- Lets a thin-walled rod be clamped in a socket and taken out again without damage.
- Rod: aluminium tube, 12 mm outside with a 1 mm wall, permanently fixed in this part.
- Socket: 16 mm bore, 20 mm deep from its flat top face, which is the datum. The top face measures 24 × 32 mm.
- The rod's end rests on the socket's floor.
- An M4 set screw presses radially inward, 10 mm below the datum.
- Worst load: 10 N sideways at the rod's tip, 476 mm above the datum.
- One a year, for indoor use, refitted often by students.

A set screw straight on a 1 mm tube wall would dent it, so the ferrule puts solid metal between them. Free-cutting brass suits this: it turns cleanly, and it slides in an aluminium socket without galling.

The sleeve is 15.94 mm outside, an easy hand fit in the socket. The bore is reamed to 12.1 mm, which leaves 0.05 mm all round for adhesive and 1.9 mm of wall.

The screw bruises the brass. On a plain sleeve the burr would have only 0.03 mm of gap all round, so in time the sleeve would drag, score the socket or jam. So a groove is turned round the sleeve under the screw, 5 mm wide and 0.3 mm deep, with its middle 10 mm below the collar. It gives the burr 0.33 mm of room and leaves 1.6 mm of wall there. The sleeve still fits the socket closely over 7.5 mm above the groove and 6 mm below it.

The knock makes 4.8 N m at the top face, so the sleeve should use the socket's depth. At 19 mm long it stops 1 mm short of the floor. A 22 mm collar, 2 mm thick, seats on the top face, sets the depth and gives fingers an edge to pull. The tube is held over 21 mm in all.

Everything is turned and reamed on the bar. After parting off, only the end face remains to be done. Both ends have 0.5 mm chamfers.

The model, in CadQuery:

```python
"""Ferrule, upside down: z = 0 is the socket's top face, and the sleeve runs from there toward +z, into the socket."""

import cadquery as cq

lead_in = 0.5
slip = 0.03  # comes off the sleeve all round, so that it slides into the socket
socket_d = 16
socket_depth = 20
collar_d, collar_thickness, ferrule_bore = 22, 2, 12.1
groove_z, groove_width, groove_depth = 10, 5, 0.3  # under the set screw, so that its burr stays clear of the socket

collar = cq.Workplane("XY").circle(collar_d / 2).extrude(-collar_thickness)
sleeve = cq.Workplane("XY").circle((socket_d - 2 * slip) / 2).extrude(socket_depth - 1)
groove = (
    cq.Workplane("XY", origin=(0, 0, groove_z))
    .circle(socket_d / 2)
    .circle(socket_d / 2 - slip - groove_depth)
    .extrude(groove_width / 2, both=True)
)

ferrule = (
    collar.union(sleeve)
    .faces("<Z or >Z")
    .edges()
    .chamfer(lead_in)
    .faces(">Z")
    .workplane(origin=(0, 0, 0))
    .hole(ferrule_bore)
    .cut(groove)
)

result = ferrule
```
